One of two side plates of a hydraulic arm's upper link, on a subsea vehicle; 24 a year. The plates' inner faces are 110 mm apart.

From the shoulder pin, along the arm and up, in mm:
- 30 mm pins at (0, 0) and (680, 0).
- 25 mm cylinder pins at (375, −20) and (305, 56).
- Two spacer blocks bear on the inner face, centred at (188, 44), sloping 5°, and (514, −22), level. Each has 16 mm dowels at ±70 standing out 14 mm, and M10 screws at ±44.
- A cover's M5 screws at (400, 66) and (560, 66).

Each cylinder pin loads this plate with up to 32 kN; bending in its plane reaches 2.7 kN·m. The pins are 150 mm long and span both plates. They go in through the other plate, where an M5 screw beside each one keeps it. Seawater.

The pins fix the length, so thickness and outline are what remain. The pins' 150 mm span leaves 20 mm a plate. A 25 mm pin then bears with 32 kN / (25 × 20) = 64 MPa. At the cylinder pin at 375 mm the plate is about 145 mm deep, and 2.7 kN·m gives about 50 MPa at the edge below the hole. 6061-T6 is ample, and lighter than steel.

The outline wraps round the pins: 42 mm radius at the shoulder, 46 mm at the elbow, and 62 mm below the shoulder cylinder's run. A laser cuts it; the pin and dowel holes are then milled in one clamping, so that they stay parallel and true to size.

Five pockets, 6 mm deep, save 0.4 kg. They lie on the outer face only, since the spacers need a flat inner one. The 14 mm left under them matches the dowels, which therefore never stand proud.

The four 5 mm holes beside the pins repeat those for the keeping screws in the other plate. Here they stay empty, and may be left out.

The part in FreeCAD (millimetres):

```python
"""Upper arm back plate."""

import math
import FreeCAD as App
import Part
from FreeCAD import Vector

SIDES = (1, -1)  # the two ends of a spacer
CLEAR = {3: 3.4, 4: 4.5, 5: 5.5, 6: 6.6, 8: 9, 10: 11, 12: 13.5, 16: 17.5, 30: 33}
MOUTH = 0.5


def polar(r, angle, about=(0, 0)):
    return about[0] + r * math.cos(math.radians(angle)), about[1] + r * math.sin(math.radians(angle))


THICK = 20
UPPER_ARM = 680
PIN = 30
ANCHOR_PIN = 25
EASY = {10: 10.05, 16: 16.05}  # holes that dowels slide into, by the dowel's diameter
KEEPER_REACH = 8
SHOULDER_ANCHOR = (375, -20)
ELBOW_ANCHOR = (305, 56)
ARM_POCKET_DEPTH = 6
ARM_SPACERS = [((188, 44), 5), ((514, -22), 0)]
SPACER_DOWEL = 70
SPACER_BOLT = 44
SPACER_DOWELS, SPACER_BOLTS = ([polar(s * reach, slope, middle) for middle, slope in ARM_SPACERS for s in SIDES] for reach in (SPACER_DOWEL, SPACER_BOLT))
ARM_POCKETS = [[(62, -26), (130, -40), (142, 16), (62, 26)], [(146, -44), (225, -46), (240, 10), (160, 10)], [(241, -46), (322, -46), (338, 10), (257, 10)],
               [(412, -42), (478, -40), (502, 42), (402, 42)], [(548, -36), (612, -33), (622, 42), (522, 42)]]
COVER_BOLTS = [(400, 66), (560, 66)]
YOKE_DOWEL = (16, 35)


def prism(points, radius, height):
    """A closed outline through (x, y), extruded, with its upright edges rounded."""
    wire = Part.makePolygon([Vector(*p) for p in [*points, points[0]]])
    solid = Part.Face(wire).extrude(Vector(0, 0, height))
    return solid.makeFillet(radius, [e for e in solid.Edges if e.BoundBox.ZLength > height / 2])


def lever(bosses):
    """The outline that runs anticlockwise round bosses (x, y, radius)."""
    pairs = list(zip(bosses, [*bosses[1:], bosses[0]]))
    sides = [math.degrees(math.atan2(b[1] - a[1], b[0] - a[0]) + math.asin((a[2] - b[2]) / math.dist(a[:2], b[:2]))) - 90 for a, b in pairs]
    edges = []
    for k, (a, b) in enumerate(pairs):
        turn = (sides[k] - sides[k - 1]) % 360
        edges.append(Part.Arc(*(Vector(*polar(a[2], sides[k - 1] + turn * f, a)) for f in (0, 0.5, 1))).toShape())
        edges.append(Part.LineSegment(Vector(*polar(a[2], sides[k], a)), Vector(*polar(b[2], sides[k], b))).toShape())
    return Part.Face(Part.Wire(edges))


def holes(part, points, d, depth):
    return part.cut([Part.makeCylinder(d / 2, depth, Vector(*p)) for p in points])


def seats(part, points, d, depth):
    """Reamed or bored holes, chamfered at their far end, where the pin goes in."""
    part = holes(part, points, d, depth)
    return part.cut([Part.makeCone(d / 2, d / 2 + MOUTH, MOUTH, Vector(*p, depth - MOUTH)) for p in points])


def keeper_at(pin, d, angle=0):
    return polar(d / 2 + KEEPER_REACH, angle, pin)


ARM_PINS = [((0, 0), PIN), ((UPPER_ARM, 0), PIN), (SHOULDER_ANCHOR, ANCHOR_PIN), (ELBOW_ANCHOR, ANCHOR_PIN)]

# Pocketed on its outer face; the inner one is flat, for the spacers.
plate = lever([(0, 0, 42), (190, 0, 62), (UPPER_ARM, 0, 46), (575, 52, 30), (*ELBOW_ANCHOR, 34)]).extrude(Vector(0, 0, THICK))
plate = plate.cut([prism(pocket, 9, ARM_POCKET_DEPTH) for pocket in ARM_POCKETS])
for at, d in ARM_PINS:
    plate = seats(plate, [at], d, THICK)
plate = holes(plate, [*(keeper_at(at, d, 180 * (at[0] == UPPER_ARM)) for at, d in ARM_PINS), *COVER_BOLTS], 5, THICK)
plate = holes(plate, SPACER_BOLTS, CLEAR[10], THICK)
plate = holes(plate, SPACER_DOWELS, EASY[YOKE_DOWEL[0]], THICK)

result = plate
Part.show(result)
```
